Design the housing of a small quarter-turn valve that stands between a header and a riser, both aluminium.

Datum: where the vertical flow axis crosses the plug's horizontal axis; depths run towards the lever.
- Below, an Rp1/4 port has its mouth 15 mm down. Above, another has its mouth 12 mm up. Each engages 8.5 mm.
- The PTFE plug tapers 1 in 4, 9.7 mm across at the datum, from depth -4.5 to 4.4. It has a 4 mm cross hole and may sink 0.8 mm.
- The spindle's journal is 10.92 mm, with an 8 x 1.5 O-ring in an 8.6 mm groove at depth 7.6 to 9.6.
- Its stop lug is 3 mm wide, bears 5.8 to 6.7 mm from the axis at depth 11.1 to 13.6, and turns from upright 90 degrees to the left with 2 N m.
- An M15 x 1 nut seats at depth 8; its thread ends at 14.7.
- At 65 degrees the plug opens the upper port to a point on the right, 2.6 mm up. Air must enter there.

Vacuum 91 kPa, wet. 3,000 a year.

Wet threads, a polished seat and a hard stop call for 316. The body is sawn from bar, turned about both axes, drilled and milled, with the seat cut last.

The block is 16 x 16 x 19 mm. Its R1/4 studs are 11 mm long above and 14 mm below, and their tips are countersunk to drain. The seat follows the plug's taper and runs on 1.2 mm behind it, so the plug can sink.

An 11 mm bore leaves the O-ring 1.2 mm, a 20% squeeze before stretch. It opens to 11.6 mm at the mouth, so the ring passes the notch without being cut.

The notch in the threaded bonnet gives the lug its quarter turn. At 2 N m the lug presses with 320 N on 2.1 mm², or 150 MPa, which 316 bears. Its floor is 0.8 mm under the lug. A 1 mm hole in the right side, 2.6 mm up, is the vent.

The model, in FreeCAD:

```python
"""Valve body."""

import math
import FreeCAD as App
import Part
from FreeCAD import Vector

AXIS_Z = 27.5
SEAT_Z = 15.5
EDGE = 0.5
PIPE_D = 13.16
PIPE_TAPER = 1 / 16
GAUGE_L = 6
STUD_L = 11
ENGAGED = 8.5
LEAD = 0.8
VALVE_Z, BLOCK_W, BLOCK_H, CORNER_DROP = 58, 16, 19, 1.9
FOOT_L = VALVE_Z - BLOCK_H / 2 - AXIS_Z - SEAT_Z + ENGAGED  # the lower stud
BONNET_D = 15
BONNET_END = 14
RELIEF_D = 13.6
RELIEF_L = 1.5
FLOW_D, SINK_D, CHAMBER_D, CHAMBER_BACK = 4, 9, 11, 5.7  # each stud's tip is countersunk, to drain
CONE_D = 9.7
CONE_TAPER = 0.25
LUG_W = 3
LUG_FROM = 11.1
WEAR = 0.8  # room for the plug to sink into its seat, under the lug and behind the lever
ENTRY_D, ENTRY_FROM, ENTRY_LEAD = 11.6, LUG_FROM - WEAR, 0.8  # lets the O-ring pass the notch
VENT_D = 1
VENT_Z = 2.6


def cone(*depths):
    """Points, as (radius, depth), on the valve's taper."""
    return [((CONE_D + CONE_TAPER * depth) / 2, depth) for depth in depths]


def cone_depth(d):
    """Where the valve's taper has that diameter."""
    return (d - CONE_D) / CONE_TAPER


def section(points, axis):
    """Half section, as (radius, height), of a body about an axis through the origin."""
    corners = [Vector(x, 0, 0) + axis * height for x, height in points]
    return Part.Face(Part.makePolygon(corners + corners[:1]))


def pipe_r(length):
    """Radius of a taper stud, so far from its tip."""
    return (PIPE_D + PIPE_TAPER * (length - GAUGE_L)) / 2


def stud(root, way, length=STUD_L):
    """Outline of an R1/4 stud, from its root to its tip."""
    return [(pipe_r(length), root), (pipe_r(LEAD), root + way * (length - LEAD)), (pipe_r(LEAD) - LEAD, root + way * length)]


def valve_end(length, way):
    """Outline of one end of the valve body, from the block's corner to the stud's tip."""
    top = BLOCK_H / 2
    return [(BLOCK_W / math.sqrt(2) + 0.1, way * (top - CORNER_DROP)), (BLOCK_W / 2 - EDGE, way * top), *stud(way * top, way, length)]


def countersink(length, way):
    tip = BLOCK_H / 2 + length
    return [(SINK_D / 2, way * tip), (FLOW_D / 2, way * (tip - (SINK_D - FLOW_D) / 2))]


def chamber():
    """Outline, as (radius, depth), of the valve's chamber from its mouth to its floor."""
    return [(ENTRY_D / 2, BONNET_END), (ENTRY_D / 2, ENTRY_FROM), (CHAMBER_D / 2, ENTRY_FROM - ENTRY_LEAD),
            *cone(cone_depth(CHAMBER_D), -CHAMBER_BACK)]


def notch():
    """The stop notch, as seen from the lever: the lug's quarter turn from upright to the left."""
    half, far = LUG_W / 2, BONNET_D
    return Part.makeBox(far + half, BONNET_END, far + half, Vector(-far, -(LUG_FROM - WEAR) - BONNET_END, -half))


face, r = BLOCK_W / 2, BONNET_D / 2
up, front = Vector(0, 0, 1), Vector(0, -1, 0)
upper, lower = ([*valve_end(length, way), *countersink(length, way)] for length, way in ((STUD_L, 1), (FOOT_L, -1)))

body = section(upper[::-1] + lower, up).revolve(Vector(0, 0, 0), up, 360)
height = BLOCK_H + 2 * FOOT_L
body = body.common(Part.makeBox(BLOCK_W, BLOCK_W, height, Vector(-face, -face, -height / 2)))

bonnet = [(0, face), (RELIEF_D / 2, face), (RELIEF_D / 2, face + RELIEF_L), (r, face + RELIEF_L),
          (r, BONNET_END - LEAD), (r - LEAD, BONNET_END), (0, BONNET_END)]
body = body.fuse(section(bonnet, front).revolve(Vector(0, 0, 0), front, 360)).removeSplitter()

bore = [(0, BONNET_END), *chamber(), (0, -CHAMBER_BACK)]
body = body.cut(section(bore, front).revolve(Vector(0, 0, 0), front, 360))
body = body.cut(notch())
body = body.cut(Part.makeCylinder(VENT_D / 2, face - FLOW_D / 2 - 1, Vector(face, 0, VENT_Z), Vector(-1, 0, 0)))

result = body.removeSplitter()
Part.show(result)
```
